The knob of a reel handle spins on this shaft, which is fixed to the crank arm for life. Datum: the arm's knob face, positive into the knob.

- Arm, aluminium: a 5.0 mm hole 5.9 mm long, ending in a recess 7.5 mm across and 0.8 mm deep on the far side.
- Washer on the face: 0.6 mm thick, 5.4 mm hole.
- Two bearings, 4 x 7 x 2.5 mm, with centres at 9.05 and 32.25. Only their inner rings, 5.0 mm outside, may be touched.
- Shims before the first bearing: 4.4 mm hole, 5.4 mm outside, two of 0.1 mm as a rule.
- Knob bore ahead of the first bearing: 7.3 mm, tapering to 7.05 mm at the bearing.
- An M2.5 x 4 pan head screw holds the knob on, leaving 0.1 mm of end play.

Sideways pull: 50 N repeated, 100 N at worst, at 25.3. Salt water. 30,000 a year.

Bending next to the first bearing governs. I fill the knob's bore with a root 6.5 mm thick and 7 mm long, so that the 4 mm journal starts only at 7.6 mm. At its 3.8 mm relief the stress is 100 × 17.4 / 5.39 = 323 MPa. A 4 mm journal running back to the washer would see 100 × 24.7 / 6.24 = 396 MPa.

That calls for stainless 316 headed from hard-drawn wire, with 600 MPa proof stress, and not annealed. The relief has a 0.3 mm radius, which swells to the 4.4 mm of the shims' holes and no further. Its life at 50 N in sea water is to be tested.

The root's end narrows to 5.4 mm, so it reaches only shims and inner ring. The journal is ground to 3.99 mm and is 26 mm long. It ends 0.1 mm past the outer bearing, so the screw seats on the shaft and leaves the play. The thread is 5 mm deep.

The 5.01 mm tail is pressed into the arm and riveted to a 7 mm head inside the recess.

The part in FreeCAD (millimetres):

```python
"""Knob shaft. The shaft with its tail riveted over.

z runs from the knob's free end towards the arm, whose knob face is at z = 41.3.
"""

import FreeCAD as App
import Part
from FreeCAD import Vector

SEAT_Z = 68.3                       # the arm's seat above the knob's end
DROP = 27                           # from that seat to the arm's knob face
PRESS = 0.01
KNOB_WASHER = (5.4, 10, 0.6)
SHIM = (4.4, 5.4, 0.1)
BOSS_H = 6.7
RIVET_ROOM_H = 0.8
SHAFT_D, SHAFT_L, SHAFT_FIT = 4, 26, 0.01
SHOULDER_D, SHOULDER_H = 6.5, 7     # the thick root reaches into the knob and shortens the journal's lever
NOTCH_D, NOTCH_W, NOTCH_R = 3.8, 0.6, 0.3   # rounded relief between journal and shoulder
TAIL_D, TAIL_BLEND = 5, 0.2         # reamed in the arm
RIVET_D, RIVET_H = 7, 0.7
SCREW_D = 2.5
TAP_DEPTH, TAP_DRILL, DRILL_DEPTH = 5, 2.05, 6.5
LEAD = 0.2                          # lead-in of fitted ends and bores
FACE_Z = SEAT_Z - DROP
JOURNAL_Z = FACE_Z - KNOB_WASHER[2] - SHOULDER_H
SHAFT_END_Z = JOURNAL_Z - SHAFT_L
JOURNAL_R, TAIL_R = (SHAFT_D - SHAFT_FIT) / 2, (TAIL_D + PRESS) / 2
RIVET_Z, TAIL_Z = FACE_Z + BOSS_H - RIVET_ROOM_H, JOURNAL_Z + SHOULDER_H
SHAFT_SIDE = [(JOURNAL_R - LEAD, SHAFT_END_Z), (JOURNAL_R, SHAFT_END_Z + LEAD), (JOURNAL_R, JOURNAL_Z - NOTCH_W - 2 * LEAD),
              (NOTCH_D / 2, JOURNAL_Z - NOTCH_W), (NOTCH_D / 2, JOURNAL_Z), (SHIM[1] / 2, JOURNAL_Z),
              (SHOULDER_D / 2, JOURNAL_Z + SHOULDER_D - SHIM[1]), (SHOULDER_D / 2, TAIL_Z), (TAIL_R, TAIL_Z), (TAIL_R, RIVET_Z)]


def turned(outline):
    """An outline of (radius, z) closed to the axis and revolved about z."""
    ends = [(0, outline[-1][1]), (0, outline[0][1])]
    points = [Vector(r, 0, z) for r, z in outline + ends]
    face = Part.Face(Part.makePolygon(points + points[:1]))
    return face.revolve(Vector(0, 0, 0), Vector(0, 0, 1), 360)


def rim(body, radius, z):
    """The body's round edge of that radius at that height."""
    return [edge for edge in body.Edges if isinstance(edge.Curve, Part.Circle)
            and abs(edge.Curve.Radius - radius) + abs(edge.Curve.Center.z - z) < 1e-3]


shaft = turned(SHAFT_SIDE)
shaft = shaft.makeFillet(NOTCH_R, rim(shaft, NOTCH_D / 2, JOURNAL_Z))
shaft = shaft.makeFillet(TAIL_BLEND, rim(shaft, TAIL_R, TAIL_Z))
shaft = shaft.fuse(Part.makeCylinder(RIVET_D / 2, RIVET_H, Vector(0, 0, RIVET_Z)))
shaft = shaft.cut(Part.makeCylinder(TAP_DRILL / 2, DRILL_DEPTH, Vector(0, 0, SHAFT_END_Z)))
shaft = shaft.cut(Part.makeCylinder(SCREW_D / 2, TAP_DEPTH, Vector(0, 0, SHAFT_END_Z)))
shaft = shaft.makeChamfer(LEAD, rim(shaft, SCREW_D / 2, SHAFT_END_Z))

result = shaft
Part.show(result)
```
